At one end of a cell changer, a motor and its coupling need a cover against fingers and drips. It is the part that users see first. Sizes in mm: x from the centreline, y from the base's end, heights from the base's top.
- To be covered: y = 8 to 66. The tallest part is 32 high, and the widest reaches x = ±23.8.
- M2.5 threads in faces at x = ±23.8, height 12.2, y = 9.5 and y = 75.
- The bearing housing, y = 40 to 85.7, fills the width between these faces to a height of 25.9. It is open above the coupling.
- The base is 56 wide, with its end corners cut off by 5.
- A moving block comes as near as y = 81, with its underside at height 28.5. Hose fittings ahead of it pass over the cover at height 39.7.
- With the block moved away, it must come off upwards once its screws and the side trims are removed.
- 150 a year.

At this number a folded sheet costs no tooling, so the cover is laser-cut from 1.2 mm DC01, bent three times and painted.

Outside it is 50 mm wide, so its sides lie flat on the threaded faces at ±23.8 mm. It is 35 mm high: 1.8 mm of air over the tallest part inside, and 4.7 mm under the hose fittings. It starts at y = 5, where the base reaches full width, and is 75 mm long, so it ends 1 mm before the block's nearest approach.

The rear end stays open: the bearing housing fills it up to 25.9 mm, which leaves a slot of 7.9 mm above. The coupling turns only 14 mm further in, and ISO 13857 asks for 20 mm behind a slot of 6 to 8 mm, so as drawn the cover does not keep fingers out here. A fourth bend must close the slot: a lip 42.8 mm wide, from the top's rear edge down to height 27, with its outer face at y = 80. It leaves gaps of 1.1 mm over the housing and 2.4 mm at each side, too narrow for a fingertip, and the cover still lifts off. At the front, a flap folds down over the full width and hides the sides' cut edges, with a 0.2 mm seam. Notches of 1.2 mm beside the bends keep the corners from tearing. The lower edge stays 0.3 mm off the base, so the screws, not the edge, set its height.

The part in OpenSCAD (millimetres):

```openscad
// Motor cover. A top with two sides, and a front flap that hides their edges.
//
// The solid's y counts from the flap's outer face, which stands at y = 5 on the base; the constants in _Y count from the base's end. Heights count from the base's top.

$fn = 96;
eps = 0.01;

CLEAR = 2.9;  // for M2.5
EDGE = 0.5;
SHEET_T = 1.2;
SHEET_R = 1.2;
RELIEF = 1.2;  // notches beside the bends
COVER_W = 50;
COVER_GAP = 0.3;
COVER_SEAM = 0.2;
MOTOR_COVER_Y = 5;
MOTOR_COVER_L = 75;
MOTOR_COVER_H = 35;
SIDE_SCREW_H = 12.2;
POST_SCREW_Y = 9.5;
STRIP_SCREW_Y = 75;

BEND = SHEET_R + SHEET_T;
FLAP_W = COVER_W - 2 * (BEND + RELIEF);
side_from = SHEET_T + COVER_SEAM;

// What the sheet bends around, shrunk to the centres of its bends.
module core() {
    translate([BEND, -BEND])
        square([COVER_W - 2 * BEND, MOTOR_COVER_H]);
}

// The section of the bent sheet, from its first side to the given length.
module bent(length) {
    intersection() {
        difference() {
            offset(r = BEND) core();
            offset(r = SHEET_R) core();
        }
        translate([0, COVER_GAP])
            square([length, MOTOR_COVER_H]);
    }
}

module top_and_sides() {
    difference() {
        translate([-COVER_W / 2, MOTOR_COVER_L, 0])
            rotate([90, 0, 0])
                linear_extrude(MOTOR_COVER_L - side_from)
                    bent(COVER_W);
        translate([-COVER_W / 2 + BEND, 0, 0])
            cube([COVER_W - 2 * BEND, BEND + EDGE, MOTOR_COVER_H + eps]);
    }
}

module flap() {
    translate([-FLAP_W / 2, 0, 0])
        rotate([90, 0, 90])
            linear_extrude(FLAP_W)
                bent(2 * BEND);
    translate([-COVER_W / 2, 0, COVER_GAP])
        cube([COVER_W, SHEET_T, MOTOR_COVER_H - BEND - COVER_SEAM - COVER_GAP]);
}

difference() {
    union() {
        top_and_sides();
        flap();
    }
    for (y = [POST_SCREW_Y, STRIP_SCREW_Y])
        translate([0, y - MOTOR_COVER_Y, SIDE_SCREW_H])
            rotate([0, 90, 0])
                cylinder(d = CLEAR, h = COVER_W + 2 * eps, center = true);
}
```
